A model helicopter's mast runs in two ball bearings, 10 x 26 x 8 mm, each pushed into a nylon seat that is open on one side. This part closes the open side and keeps the outer ring in. The ring's end face is flush with the housing and runs from 21.5 to 26 mm diameter. Measured from the mast's axis, the housing offers two 6 mm bosses with 1.9 mm pilot holes, at (13.5, 10.2) and (-13.5, -10.2) mm. A collar up to 18 mm in diameter turns with the mast in the plane of the part and must stay free. If a collar on the mast slips in an inverted pull-out, up to 150 N may push the bearing outward. Oil and fuel mist reach it. We need 1,000 a year.

The part has to press on the outer ring only, clear a turning 18 mm collar and reach two bosses. A flat plate does all three, so it is routed from 2 mm phenolic laminate, which stands oil and needs no finish.

The middle hole is 22 mm. That covers the ring by 2 mm all round and leaves 2 mm to the collar. Around it lies a 30 mm disc, drawn out by straight tangents to a 6.4 mm round at each boss. The wide root puts material where the lugs bend.

With 75 N on each screw, 3.9 mm outside the bearing's rim, the plate there is about 16.5 mm wide: 75 x 3.9 / (16.5 x 2² / 6) = 27 MPa. The same moment runs on past the middle hole, where only two strips of 4 mm are left: 75 x 3.9 / (8 x 2² / 6) = 55 MPa. That is the weakest section, and it holds, as phenolic laminate breaks in bending at about 100 MPa or more. The 2.4 mm holes pass a 2.2 mm tapping screw. The outline is the same after half a turn, so it cannot be fitted the wrong way round.

The model, in build123d:

```python
"""Bearing retainer. Holds a mast bearing's outer ring in its seat."""

import math
from build123d import *

PLATE = 2
RETAINER_SCREWS = [(13.5, 10.2), (-13.5, -10.2)]


def lever(a, a_d, b, b_d):
    """A face round two eyes."""
    a, b = Vector(a), Vector(b)
    way = (b - a).normalized()
    rims = [way.rotate(Axis.Z, s * math.degrees(math.acos((a_d - b_d) / 2 / (b - a).length))) for s in (1, -1)]
    ends = [[c + r * (d / 2) for r in rims] for c, d in ((a, a_d), (b, b_d))]
    return Face(Wire([Edge.make_three_point_arc(ends[0][0], a - way * (a_d / 2), ends[0][1]), Edge.make_line(ends[0][1], ends[1][1]),
                      Edge.make_three_point_arc(ends[1][1], b + way * (b_d / 2), ends[1][0]), Edge.make_line(ends[1][0], ends[0][0])]))


with BuildPart() as retainer:
    with BuildSketch():
        add([lever((0, 0), 30, screw, 6.4) for screw in RETAINER_SCREWS])
        Circle(11, mode=Mode.SUBTRACT)
        with Locations(*RETAINER_SCREWS):
            Circle(1.2, mode=Mode.SUBTRACT)
    extrude(amount=PLATE)

result = retainer.part
```
